A prosthetic thumb's flat core sits on a brass bush that turns on a fixed 5 mm axle. We need the part that clamps the core against the bush's 10 mm shoulder and also fills the space below. Heights are from the palm plate's face. The core's underside is at 6.5 mm. From there the bush reaches 5 mm down towards the plate, 7 mm across with an M7 × 0.5 thread; its last 1 mm next to the core has no full thread. The thumb needs 0.2 mm of end play above the plate, and your part will touch the plate when the thumb is pushed sideways.

A sideways load tilts the thumb with up to 5 N m, and the core must not tip off its seat. It has to be tightened from the plate's side before the thumb goes on its axle. Sweat is present. 1,200 a year.

A long sleeve nut does both jobs: it clamps the core and stands as the thumb's foot. At 6.3 mm high it leaves the 0.2 mm of play.

The outside is 9 mm. With a clamp force of 1,500 N, the core tips off its seat only at about 1,500 × 4.5 mm = 6.7 N m, above the 5 N m tilt. The top 1 mm is bored to 7.2 mm, so the nut passes the unthreaded end of the bush and seats on the core. Below that it is tapped M7 × 0.5, with 4 mm engaged. The seat is a ring of about 20 mm², so it bears 75 MPa, which hard-drawn brass takes.

Flats on the side would cut into a 1 mm wall. Instead, a slot 1.2 mm wide and 0.8 mm deep crosses the foot, for a pronged driver from below.

C360 brass turns and taps cleanly, slides on the plate and does not rust in sweat. The slot is milled afterwards.

The part in CadQuery (millimetres):

```python
"""Thumb nut. The sleeve under the thumb: it clamps the core against the shoulder of its bush with 1500 N, which bears a tilt of 5 N m.

Z = 0 is the seat under the core, 6.5 above the plate's face; the foot is at -6.3. FAR_TOP (the plate's face) and INDEX_Z (the core's underside) count from the wrist axis.
"""

import cadquery as cq

SIDE_PLAY = 0.2  # between the foot and the plate
FAR_TOP = -21.5
BUSH_D = 7
SLEEVE_D = 9
THUMB_RUN_OUT = 1
INDEX_Z = -15
SLOT = 1.2
SLOT_DEPTH = 0.8

FOOT_HEIGHT = INDEX_Z - FAR_TOP - SIDE_PLAY

slot = cq.Workplane("XY", origin=(0, 0, -FOOT_HEIGHT)).box(2 * SLEEVE_D, SLOT, 2 * SLOT_DEPTH)

result = (
    cq.Workplane("XY")
    .circle(SLEEVE_D / 2)
    .extrude(-FOOT_HEIGHT)
    .edges("%CIRCLE")
    .chamfer(0.1)
    .faces(">Z")
    .workplane()
    .cboreHole(BUSH_D, BUSH_D + 0.2, THUMB_RUN_OUT)
    .cut(slot)
)
```
